This plate closes a drone's body from above and carries a strapped-on battery; the full load is 2 kg.

It rests on four arm clamps along the diagonals. Measured from the centre, each clamp runs from 39 to 79 mm and is 31 mm wide, with M3 screws at 43 and 73 mm, 23 mm apart across the arm. A floor plate lies 26 mm below.

The battery's lead, with a plug 22 mm across, drops through the middle. The speed controllers inside need air and must be reachable from above.

Worst loads: 13.7 N m bending an arm upward in a hard landing, and 5.7 N m on one arm alone when a motor is run up with the frame held down. Leg brackets need the arms free from 85 mm outward. Yearly need is 120, at low cost.

An arm bent upward pushes this plate inward. With 2 mm sheet the lever between the plates is 28 mm, so 13.7 N m gives 489 N. The narrowest section lies at the inner screws: 34 mm of web, less a 7 mm slot and two 3.2 mm holes, or 41 mm². The direct stress is 12 MPa.

That allows cheap phenolic laminate, drilled and routed. The weak case is one motor run up alone, which also bends the plate locally. I estimate up to 44 MPa there against about 50 MPa lasting strength. Both that case and the landing, where bending comes on top of the 12 MPa, must be tested.

Four deep triangular windows let in air and fingers. Their inner corners have an 18 mm radius, which leaves about 18 mm of sheet round the 26 mm centre hole for the plug. A 9 mm rim ties the webs together. The corners of the 135 mm square are cut at 80 mm to free the arms.

The model, in CadQuery:

```python
"""Top plate."""

from math import cos, radians, sin, sqrt
import cadquery as cq

ARM_ANGLES = (225, 315, 45, 135)  # front left, front right, rear right, rear left
PLATE_SIZE = 135
PLATE_T = 2
CORNER_RADIUS = 80  # from the centre to a cut corner
CORNER_ROUND = 4
RIM = 9
WEB = 34
WINDOW_APEX_ROUND = 18
WINDOW_ROUND = 4
CENTRE_HOLE_D = 26
SLOT_RADIUS, SLOT_LENGTH, SLOT_WIDTH = 56, 33, 7
PLATE_HOLE_D, PLATE_MOUTH_D = 3.2, 3.8  # M3 clearance and its lead-in
ROOT_SCREW_RADII = (43, 73)
SCREW_SPAN = 23  # across a tube
ROOT_SCREWS = [(r, side * SCREW_SPAN / 2) for r in ROOT_SCREW_RADII for side in (-1, 1)]


def plate_outline():
    corners = (
        cq.Workplane("XY")
        .rect(2 * CORNER_RADIUS, 2 * CORNER_RADIUS)
        .extrude(PLATE_T)
        .rotate((0, 0, 0), (0, 0, 1), 45)
    )
    return (
        cq.Workplane("XY")
        .rect(PLATE_SIZE, PLATE_SIZE)
        .extrude(PLATE_T)
        .intersect(corners)
        .edges("|Z")
        .fillet(CORNER_ROUND)
    )


def top_window():
    """The triangle between two webs and the rim on +x."""
    apex, base = WEB / sqrt(2), PLATE_SIZE / 2 - RIM
    return (
        cq.Workplane("XY")
        .polyline([(apex, 0), (base, apex - base), (base, base - apex)])
        .close()
        .extrude(PLATE_T)
        .edges("|Z")
        .edges(">X")
        .fillet(WINDOW_ROUND)
        .edges("|Z")
        .edges("<X")
        .fillet(WINDOW_APEX_ROUND)
    )


def plate_blank(window):
    """What both plates share: the outline, four windows, and a slot and four screw holes over each arm."""
    plate = plate_outline()
    for i in range(len(ARM_ANGLES)):
        plate = plate.cut(window.rotate((0, 0, 0), (0, 0, 1), i * 360 / len(ARM_ANGLES)))

    slots = (
        cq.Workplane("XY")
        .polarArray(SLOT_RADIUS, ARM_ANGLES[0], 360, len(ARM_ANGLES))
        .slot2D(SLOT_LENGTH, SLOT_WIDTH)
        .extrude(PLATE_T)
    )
    screws = [
        (x * cos(radians(a)) - y * sin(radians(a)), x * sin(radians(a)) + y * cos(radians(a)))
        for a in ARM_ANGLES
        for x, y in ROOT_SCREWS
    ]
    return (
        plate.cut(slots)
        .faces(">Z")
        .workplane(origin=(0, 0, PLATE_T))
        .pushPoints(screws)
        .cskHole(PLATE_HOLE_D, PLATE_MOUTH_D, 90)
    )


blank = plate_blank(top_window())
result = blank.faces(">Z").workplane(origin=(0, 0, PLATE_T)).hole(CENTRE_HOLE_D)
```
